This vessel collects filtrate under full vacuum, 0.098 MPa, at 5 to 80 °C. It holds 20 L below its side openings, and the operator must see the contents. Heights are from the top face of its neck.

- Neck: a 48 mm tube in a 51.8 mm rubber sleeve enters it. A 68 mm gasket presses on top. A padded ring, 60 mm in bore with a seat sloping 30°, pulls up under a 70 mm flange; the ring's top is 10 mm down.
- Support: a soft ring hollowed to 185 mm radius, centred 262 mm down.
- Side openings: two upright 24/29 taper sockets, mouths 73 mm down, 139 mm either side.
- Outlet: a 45 mm ball with a 20 mm bore, centred 474 mm down. Clamp halves bear on a 30° flare behind it, on a 28 mm tube; their ring, 40.2 mm in bore, passes over.

Skilled handwork is scarce; we need 500 a year.

Glass is weak in tension, so the shape should keep it in compression. A sphere does: with a 5 mm wall, 0.098 × 182.5 / (2 × 5) = 1.8 MPa. At 185 mm outside radius, as the support wants, it holds 24.4 L in all and 21.5 L up to the side openings.

I use borosilicate 3.3, which is clear and takes hot liquid. To save handwork the plain flask is blown in a mould. The flanged neck, the ball outlet and the two side necks are tooled on tube and fused on, and the whole is annealed.

The neck has a 52 mm bore with a small lead-in. It blends into the sphere with a 16 mm radius outside, because a sharp root would concentrate stress. The sealing faces, which are the neck's top, the ball and the taper sockets, carry extra glass that is ground off to size. The outlet's flare ends at 39 mm diameter, so the clamp ring slips over it.

A scratch or a knock can make the evacuated flask implode, which frees about 0.098 × 24.4 = 2.4 kJ, and bare glass has nothing to hold the shards. So the outside of the sphere gets a clear polyurethane safety coat, about 0.3 mm thick and fit for 80 °C. It can't prevent an implosion, but it holds the sphere's shards together, and the contents stay in view. It goes on after grinding and stays off the neck, the sockets and the outlet; the soft support takes up its thickness.

The part in build123d (millimetres):

```python
"""Receiver. z = 0 is the sphere's centre, 262 mm below the neck's top face; the Z_ constants are heights above the floor."""

from math import acos, asin, cos, degrees, radians, sin, sqrt, tan
from build123d import *

Z_SPHERE, SPHERE_R, NECK_R, FLANGE_R, FLANGE_H, Z_NECK = 726, 185, 30, 35, 10, 988  # SPHERE_R is bare glass; the clear safety coat adds 0.3
SPHERE_WALL, GLASS_WALL, PORT_WALL, ROOT_R, NECK_L = 5, 4, 3.5, 3, 50
PORT_X, Z_PORT = 139, 915
NS_R, NS_L, TAPER = 12, 29, 0.05  # NS 24/29; 1:10 on the diameter
BACK_ANGLE = 30
LINER_T = 1
Z_RING = Z_NECK - FLANGE_H  # top of the padded ring under the neck's flange
OUTLET_R, FLARE_R = 14, 19.5
OUTLET_BORE_R = OUTLET_R - GLASS_WALL
FLARE_ANGLE = 30
FLARE_START = 2.5
BALL_R = 22.5
Z_BALL = 514
Z_CLAMP_HIGH = 519


def section(profile):
    with BuildSketch() as sketch:
        with BuildLine():
            for a, b in zip(profile, profile[1:] + profile[:1]):
                ThreePointArc(a[:2], b[2:], b[:2]) if len(b) == 4 else Line(a[:2], b[:2])
        make_face()
        for r, z, radius in (p for p in profile if len(p) == 3):
            fillet(sketch.vertices().sort_by_distance((r, z))[0], radius)
    return sketch.sketch


def turned(profile):
    with BuildPart() as part:
        with BuildSketch(Plane.XZ):
            add(section(profile))
        revolve(axis=Axis.Z)
    return part.part


def to_axis(profile):
    return [(0, profile[0][1]), *profile, (0, profile[-1][1])]


def arc(r, z, radius, start, end):
    a, m, b = [(r + radius * cos(radians(t)), z + radius * sin(radians(t))) for t in (start, (start + end) / 2, end)]
    return [a, b + m]


def zone(radius, z0, z1, centre=0):
    """The arc of a sphere between two heights from its centre."""
    return arc(0, centre, radius, degrees(asin(z0 / radius)), degrees(asin(z1 / radius)))


def below(radius, r):
    """Height of a sphere's underside at r from its axis."""
    return -sqrt(radius**2 - r**2)


def bulb(radius, neck_r, blend):
    """A sphere that blends into its neck."""
    top = degrees(acos((neck_r + blend) / (radius + blend)))
    return [(0, -radius), arc(0, 0, radius, -90, top)[1], arc(neck_r + blend, -below(radius + blend, neck_r + blend), blend, 180 + top, 180)[1]]


def flare(tube_r, lip_r, back, angle=FLARE_ANGLE):
    """The cone behind a glass lip; back is the level of the clamp ring's rear face, the one away from the lip."""
    start = back + FLARE_START
    return [(tube_r, start, ROOT_R), (lip_r, start + (lip_r - tube_r) / tan(radians(angle)))]


def elbow(radius, bend, angle):
    """A round bar that leaves the origin along +z and curves toward +x."""
    with BuildPart() as part:
        with BuildSketch():
            Circle(radius)
        revolve(axis=Axis((bend, 0, 0), (0, 1, 0)), revolution_arc=angle)
    return part.part


def flange_back(r, pad, blend):
    """The cone under the glass flange, from r outward; z = 0 at the top of the ring, and pad is its distance from the ring's seat."""
    rise = pad / cos(radians(BACK_ANGLE))
    return [(r, rise - (FLANGE_R - r) * tan(radians(BACK_ANGLE)), blend), (FLANGE_R, rise)]


GLASS_BACK = flange_back(NECK_R, LINER_T, ROOT_R)


def receiver_bulb():
    top = Z_NECK - NECK_L - Z_SPHERE
    return [[*bulb(radius, r, blend), (r, top), (0, top)] for radius, r, blend in ((SPHERE_R, NECK_R, 16), (SPHERE_R - SPHERE_WALL, NECK_R - GLASS_WALL, 20))]


def receiver_neck(stock=0):
    """A flange tooled on tube, with a lead-in at its mouth; z = 0 at the top of the padded ring."""
    root, bore = FLANGE_H - NECK_L - 2, NECK_R - GLASS_WALL
    outside = [(NECK_R, root), GLASS_BACK[0], (*GLASS_BACK[1], 1), (FLANGE_R, FLANGE_H + stock, 1)]
    return to_axis(outside), to_axis([(bore, root - 1), (bore, FLANGE_H - 1.5), (bore + 1.5, FLANGE_H + 1.5)])


def receiver_outlet(stock=0):
    """A ball end tooled on tube; z runs down from the ball's centre."""
    radius, root = BALL_R + stock, Z_BALL - Z_SPHERE + SPHERE_R - 3
    outside = [(OUTLET_R, root), *flare(OUTLET_R, FLARE_R, Z_BALL - Z_CLAMP_HIGH), *zone(radius, -below(radius, FLARE_R), -below(radius, OUTLET_BORE_R + 0.5))]
    return to_axis(outside), to_axis([(OUTLET_BORE_R, root - SPHERE_WALL), (OUTLET_BORE_R, radius)])


def receiver_port(stock=0):
    """NS 24/29 socket; z = 0 at its mouth."""
    small, root, bore = NS_R - TAPER * NS_L, -96, NS_R + 1 - PORT_WALL
    outside = [(NS_R + 1, root), (NS_R + 1, -NS_L), (NS_R + 1.8, -4.5), (NS_R + 3.5, -3.5, 1.5), (NS_R + 3.5, 0, 1.5)]
    room = [(bore, root - 1), (bore, -NS_L - 10), (NS_R - 1.3, -NS_L - 2), (small - stock, -NS_L), (NS_R + TAPER - stock, 1)]
    return to_axis(outside), to_axis(room)


PORTS = [Pos(x, 0, Z_PORT - Z_SPHERE) for x in (-PORT_X, PORT_X)]
NECK, OUTLET = Pos(Z=Z_RING - Z_SPHERE), Pos(Z=Z_BALL - Z_SPHERE) * Rot(Y=180)


def glassware(limbs, bends=()):
    with BuildPart() as part:
        for side, mode in enumerate((Mode.ADD, Mode.SUBTRACT)):
            for place, radii, bend, angle in bends:
                add(place * elbow(radii[side], bend, angle), mode=mode)
            for place, profiles in limbs:
                add(place * turned(profiles[side]), mode=mode)
    return part.part


on_axis = (Pos(), receiver_bulb()), (NECK, receiver_neck()), (OUTLET, receiver_outlet())
with BuildPart() as part:
    add(glassware([*[(place * Rot(Z=90), limb) for place, limb in on_axis], *[(place, receiver_port()) for place in PORTS]]))
    fillet(part.edges().filter_by(lambda e: e.is_closed).filter_by_position(Axis.Z, -SPHERE_R, SPHERE_WALL + 1 - SPHERE_R), 8)
    fillet(part.edges().filter_by(GeomType.BSPLINE).filter_by(lambda e: (e @ 0).Z > 0 and (e @ 0).length > SPHERE_R - 1), SPHERE_WALL)

result = part.part
```
